A laboratory peristaltic pump squeezes its tube under a lift-off track block, and this left-hand lever, on a 4 mm pivot pin in the block, pulls that side down and holds it shut; positions are x right, y up from the pivot in mm, seen from the front. In the block's 12.2 mm deep pocket a fixed 6 mm pin reaches 4.2 mm in from behind, at (0, -6.5) when shut and as low as (0, -15.3) on the largest tube, and it must come free downward once the lever has swung 120° anticlockwise onto an edge at (-15.9, -19). The pocket's walls lie 19.9 mm from the pivot toward (27, -36) and along a line from (15, 6) to (-2.5, 39); the tube pushes with up to 50 N, a gloved hand with at most 50 N at 33 mm, and 3,000 a year are needed, wiped with 70% ethanol at 0 to 40 °C.

The lever must draw the block down 8.8 mm and then stay shut by itself, so a cam track for the 6 mm pin is sunk in its hidden face. The track takes the pin from 15.5 to 6.5 mm below the pivot and passes centre 14° before the seat. The radius there is 6.3, so opening has to squeeze the tube 0.2 further. If the tube's force rose evenly to 50 N, the hand would average 0.5 × 50 × 8.8 / (33 × 1.7 rad) = 4 N before friction. A 7 mm mouth in the rear edge frees the pin when the lever is open.

It is moulded in PA6-GF30. A hand forcing the shut lever puts 50 × 33 / 6.5 = 254 N on the pin, or 254 / (6 × 4) = 11 MPa on the cam. Coring from behind leaves the front wall mostly 2.5 mm thick. The heel's 19.5 radius clears the pocket by 0.4, and the 11.8 thickness leaves 0.2 on each face. Six small ribs at the tip give the thumb grip.

The part in CadQuery (millimetres):

```python
"""Left lever."""

from math import cos, radians, sin, tan
import cadquery as cq


def polar(r, angle):
    return cq.Vector(r * cos(radians(angle)), r * sin(radians(angle)))


DRAFT = 1
FINE_DRAFT = 0.6
HEAD_WALL, PLAY = 2.5, 0.3
BASE_D = 19
POCKET_D = 33
GUIDE_PLAY = 0.2
LEVER_EYE = 4.07
LEVER_T = 11.8
HUB_R = 19.5
BACK_R = 36
BACK_ANGLE = 190
HEEL_ANGLE = -34
NECK_ANGLE = 49
SWING = 120
LEVER_TIP, BLEND = [(8, 34), (5.5, 36.5), (3, 35.5), (-6, 21.5)], (6, 2.8)
BLOCK_Z, LEVER_Z = BASE_D + PLAY, POCKET_D - GUIDE_PLAY - LEVER_T
CATCH_D = 6
CATCH_OUT = 6
CATCH_R = 6.5
DRAW = 9
CAM_SPAN = 112
CAM_SLOPE = 32
OVER_CENTRE = 14
BACK_CENTRE = polar(BACK_R - HUB_R, BACK_ANGLE)
ROOM_H = LEVER_T - HEAD_WALL


def cam_room(grow=0):
    """All that the catch pin's head sweeps in the lever: from its seat over a flat that passes centre, then along the ramp"""
    crest, reach, hub = CATCH_R * cos(radians(OVER_CENTRE)), CATCH_R + DRAW, CATCH_R - PLAY
    knee = polar(crest / cos(radians(CAM_SLOPE)), OVER_CENTRE + CAM_SLOPE - 90)
    entry = polar(reach, CAM_SPAN - 90)
    middle = (knee.normalized() + entry.normalized()).normalized() * (knee.Length * reach) ** 0.5
    outer, inner = polar(reach, SWING - 90), polar(hub, SWING - 90)
    return (
        cq.Workplane("XY")
        .moveTo(0, -hub)
        .lineTo(0, -CATCH_R)
        .lineTo(knee.x, knee.y)
        .tangentArcPoint(middle, relative=False)
        .tangentArcPoint(entry, relative=False)
        .lineTo(outer.x, outer.y)
        .lineTo(inner.x, inner.y)
        .threePointArc(polar(hub, SWING / 2 - 90), (0, -hub))
        .close()
        .offset2D(CATCH_D / 2 + grow)
        .extrude(ROOM_H, taper=FINE_DRAFT)
    )


def lever_hollow():
    # cored from behind
    back_r = BACK_R - 3
    back = cq.Solid.makeCone(back_r, back_r - ROOM_H * tan(radians(FINE_DRAFT)), ROOM_H, BACK_CENTRE)
    core = (
        cq.Sketch()
        .polygon([(-3.5, 3.5), (20, 17), (20, 21), (-3.5, 21), (-3.5, 3.5)])
        .vertices("<Y")
        .fillet(1)
        .reset()
    )
    corner = (
        cq.Sketch()
        .polygon([(8.5, -9.6), (15, -9.1), (16.6, -1.5), (8.5, -9.6)])
        .vertices()
        .fillet(0.6)
        .reset()
    )
    return (
        cq.Workplane("XY").placeSketch(core).extrude(ROOM_H, taper=FINE_DRAFT)
        .intersect(cq.Workplane(obj=back))
        .union(cq.Workplane("XY").placeSketch(corner).extrude(ROOM_H, taper=FINE_DRAFT))
    )


def cam_mouth():
    """The gap in the lever's rear edge by which the catch pin enters"""
    return (
        cq.Workplane("XY")
        .transformed(rotate=(0, 0, SWING - 90))
        .center(HUB_R, 0)
        .rect(10, CATCH_D + 1)
        .extrude(BLOCK_Z + CATCH_OUT - LEVER_Z, taper=3)
    )


def lever_outline():
    flank, neck, heel = polar(-HUB_R, BACK_ANGLE), BACK_CENTRE + polar(BACK_R, NECK_ANGLE), polar(HUB_R, HEEL_ANGLE)
    toe = (LEVER_TIP[-1][0], -CATCH_R - CATCH_D)
    flank_angle = BACK_ANGLE - 180
    wire = (
        cq.Workplane("XY")
        .moveTo(heel.x, heel.y)
        .threePointArc(polar(HUB_R, (HEEL_ANGLE + flank_angle) / 2), flank)
        .threePointArc(BACK_CENTRE + polar(BACK_R, (flank_angle + NECK_ANGLE) / 2), neck)
        .polyline([*LEVER_TIP, toe], includeCurrent=True)
        .close()
        .val()
    )
    return (
        cq.Sketch()
        .face(wire)
        .vertices(cq.selectors.BoxSelector((-50, 23, -1), (50, 50, 1)))
        .fillet(2)
        .reset()
        .vertices(cq.selectors.NearestToPointSelector((*toe, 0)))
        .fillet(5.5)
        .reset()
    )


def make_right_lever():
    """About its pivot. Its lower wall is the cam that draws the block down; the tube keeps it in its seat, past centre."""
    lever = (
        cq.Workplane("XY")
        .placeSketch(lever_outline())
        .extrude(LEVER_T, taper=FINE_DRAFT)
        .cut(cam_room(0.03))
        .cut(lever_hollow())
        .cut(cam_mouth())
    )

    tip_hollow = (
        cq.Sketch()
        .polygon([(-2.5, 22.5), (4.4, 22.5), (5.4, 35), (-2.5, 22.5)])
        .vertices(">Y")
        .fillet(0.8)
        .reset()
    )
    lever = lever.cut(cq.Workplane("XY").placeSketch(tip_hollow).extrude(LEVER_T - 5, taper=DRAFT))

    # the tip thins
    above_tip = (
        cq.Workplane("YZ")
        .polyline([(12, LEVER_T + 2), (42, LEVER_T - 4), (42, LEVER_T + 2)])
        .close()
        .extrude(40, both=True)
    )
    lever = lever.cut(above_tip)
    lever = lever.cut(cq.Workplane("XY").circle(LEVER_EYE / 2).extrude(LEVER_T))

    # blend along the back
    x, z = BACK_R - BLEND[0], LEVER_T - BLEND[1] + 0.05
    width, height = BLEND[0] + 1, BLEND[1] + 1
    section = (
        cq.Sketch()
        .push([(x + width / 2, z + height / 2)])
        .rect(width, height)
        .reset()
        .push([(x, z)])
        .ellipse(*BLEND, mode="s")
        .reset()
    )
    blend = (
        cq.Workplane(cq.Plane(origin=BACK_CENTRE, xDir=polar(1, -25), normal=polar(1, -115)))
        .placeSketch(section)
        .revolve(72, (0, 0, 0), (0, 1, 0))
    )
    lever = lever.cut(blend)

    # ribs for the thumb
    top, root = cq.Vector(*LEVER_TIP[-2]), cq.Vector(*LEVER_TIP[-1])
    rib_h = LEVER_T - 3
    rib = cq.Solid.makeCone(0.5, 0.5 - rib_h * tan(radians(FINE_DRAFT)), rib_h)
    ribs = (
        cq.Workplane("XY")
        .pushPoints([top + (root - top) * (k / 9) for k in range(1, 7)])
        .eachpoint(lambda loc: rib.moved(loc), True)
    )
    return lever.union(ribs)


result = make_right_lever().mirror("YZ")
```
